A 45 W suction fan blows out inside a robot's body, beside plastic walls, and the jet is loud. We want a soft piece on its outlet that breaks up the jet and catches the last fine dust.

The outlet is a flat upright face, 18 mm wide and 29.4 mm high. The opening in it is 15 x 26.4 mm, centred. From the opening's centre, a wheel housing is 11 mm to one side, a roller housing is 13 mm to the other, and the floor is 17.3 mm below. Ahead of the face a passage about 60 mm long leads to vents in the side wall.

The fan must not be throttled noticeably. Air is at room temperature or a little above, and slightly damp at times. Quantity: 30,000 a year.

A block of open-cell foam breaks up a jet, damps its noise and holds fine dust, all in one simple piece. It is cut from sheet on a steel-rule die.

The block is 20 mm wide and 30 mm high, so it covers the whole outlet face and the opening in it. At the opening's edges it has 1.5 mm of solid face to sit on. It is glued to that rim all round, since the jet would push a loose block off; the glue stays out of the opening. It still leaves a gap to both housings and to the floor.

I take 8 mm of thickness. Air can leave through the front and also through the four edges, which add 2 x (20 + 30) x 8 = 800 mm² to the 600 mm² of the front. That spreads the flow and keeps the resistance down. The pore size is settled by measuring suction with and without the block. About 50 mm of the passage stay free ahead of it for the air to reach the vents.

CAD program (FreeCAD, mm):

```python
"""Exhaust foam."""

import FreeCAD as App
import Part
from FreeCAD import Vector

wide, deep, thickness = 20, 30, 8
r = 1

foam = Part.makeBox(wide, deep, thickness, Vector(-wide / 2, -deep / 2, 0))
corners = [e for e in foam.Edges if abs(e.CenterOfMass.z - thickness / 2) < 0.01]

result = foam.makeFillet(r, corners)
Part.show(result)
```
